Carrier for a 320 g camera that tilts from 30° up to straight down on a flying drone. Datum: the tilt axis, x right, z up; x 0 is on the mount's roll axis.
- Camera: 74 mm wide, centred at x 11.5, its base at z −32. Two M3 threads in the base at x −3.5 and 26.5, on the axis fore and aft.
- Left: a tilt motor turns the carrier. Its face is at x −34, with four M3 screws on a 20 mm circle at 45° and a lead through a rubber bush that needs an 8 mm hole. The screws go in from the carrier's inside.
- Right: a 3 mm m6 pin, fixed in the carrier, runs in a bearing whose fork begins at x 59.
- Everything stays within 47 mm of the tilt axis at the back.
- Motor torque 0.2 N m at most. Outdoors; 150 a year.

The camera needs a floor and two ears, so the cradle is one U of 3 mm sheet, laser-cut and bent. 5052-H32 bends safely to the 4 mm inside radius. The strip is 32 mm wide, with ends rounded about the axis.

The ears' inner faces are at x −31 and 54, which leaves 5.5 mm on each side of the camera. The right ear ends at x 57, 2 mm short of the fork. The floor lies just under the camera's base and has two 3.4 mm holes.

The left ear has the motor's four 3.4 mm holes and an 8 mm eye for the lead. Its screws go in from inside, where a straight driver would meet the right ear, so that ear has four 6 mm holes on the same circle. In their middle is the pin's seat, reamed to 2.97 mm for a press fit. It is pressed in before the camera is fitted, with an anvil behind the ear.

CAD program (build123d, mm):

```python
"""Camera cradle, drawn about the tilt axis with x right, y up and z to the back. The holes round the idler pin let a driver through to the tilt motor's screws."""

import math
from build123d import *

CLEAR = {3: 3.4, 4: 4.5, 5: 5.5}  # clearance holes
PIN_SEAT = 2.97  # reamed, for a pressed pin 3 m6
G_MOTOR_H = 24
G_MOTOR_PCD = 20
G_SHEET, G_BEND, G_WIDTH, G_EYE = 3, 4, 32, 8
YOKE_LEFT = -58
CRADLE_RIGHT = 54
CRADLE_FLOOR = -32
DRIVER_HOLE = 6
CAMERA_X = 11.5
CAMERA_SCREWS = 30
CRADLE_LEFT = YOKE_LEFT + G_MOTOR_H + G_SHEET


def sin(degrees):
    return math.sin(math.radians(degrees))


def cos(degrees):
    return math.cos(math.radians(degrees))


def polar(r, degrees):
    return r * cos(degrees), r * sin(degrees)


def bolt_square(pcd):
    return [polar(pcd / 2, a) for a in range(45, 360, 90)]


def facing(point, way):
    """A place whose z points the given way."""
    return Plane(point, z_dir=way).location


def bore(place, d, depth):
    """What a drill takes out, entering at a place against its z."""
    return Solid.make_cylinder(d / 2, depth, Plane(place * Rot(180, 0, 0)))


def motor_face_holes():
    with BuildSketch(mode=Mode.PRIVATE) as holes:
        Circle(G_EYE / 2)
        with Locations(*bolt_square(G_MOTOR_PCD)):
            Circle(CLEAR[3] / 2)
    return holes.sketch


def bent_strip(*line):
    """A strip bent square at each corner of its middle line, which lies in the xy plane; both ends are round about the line's ends."""
    ways = [(Vector(line[k]) - Vector(line[j])).normalized() for k, j in ((0, 1), (-1, -2))]
    with BuildPart(mode=Mode.PRIVATE) as strip:
        with BuildLine() as path:
            FilletPolyline(*line, radius=G_BEND + G_SHEET / 2)
        with BuildSketch(Plane(line[0], x_dir=(0, 0, 1), z_dir=ways[0])):
            Rectangle(G_WIDTH, G_SHEET)
        sweep(path=path.wire())
        with Locations(*[facing(end, way.cross(Vector(0, 0, 1))) for end, way in zip((line[0], line[-1]), ways)]):
            Cylinder(G_WIDTH / 2, G_SHEET)
    return strip.part


def motor_face(point, way):
    """The holes for a motor in a strip, at a point of its middle line."""
    return extrude(Plane(point, x_dir=(0, 0, 1), z_dir=way) * motor_face_holes(), amount=G_SHEET, both=True, mode=Mode.PRIVATE)


HALF = G_SHEET / 2
CRADLE_LINE = ((CRADLE_LEFT - HALF, 0), (CRADLE_LEFT - HALF, CRADLE_FLOOR - HALF), (CRADLE_RIGHT + HALF, CRADLE_FLOOR - HALF), (CRADLE_RIGHT + HALF, 0))
CAMERA_HOLES = (CAMERA_X - CAMERA_SCREWS / 2, CAMERA_X + CAMERA_SCREWS / 2)

with BuildPart() as cradle:
    add(bent_strip(*CRADLE_LINE))
    add(motor_face(CRADLE_LINE[0], (1, 0, 0)), mode=Mode.SUBTRACT)
    add([bore(facing((CRADLE_RIGHT + G_SHEET, y, z), (1, 0, 0)), DRIVER_HOLE, G_SHEET) for y, z in bolt_square(G_MOTOR_PCD)], mode=Mode.SUBTRACT)
    add(bore(facing((CRADLE_RIGHT + G_SHEET, 0, 0), (1, 0, 0)), PIN_SEAT, G_SHEET), mode=Mode.SUBTRACT)
    add([bore(facing((x, CRADLE_FLOOR, 0), (0, 1, 0)), CLEAR[3], G_SHEET) for x in CAMERA_HOLES], mode=Mode.SUBTRACT)

result = cradle.part
```
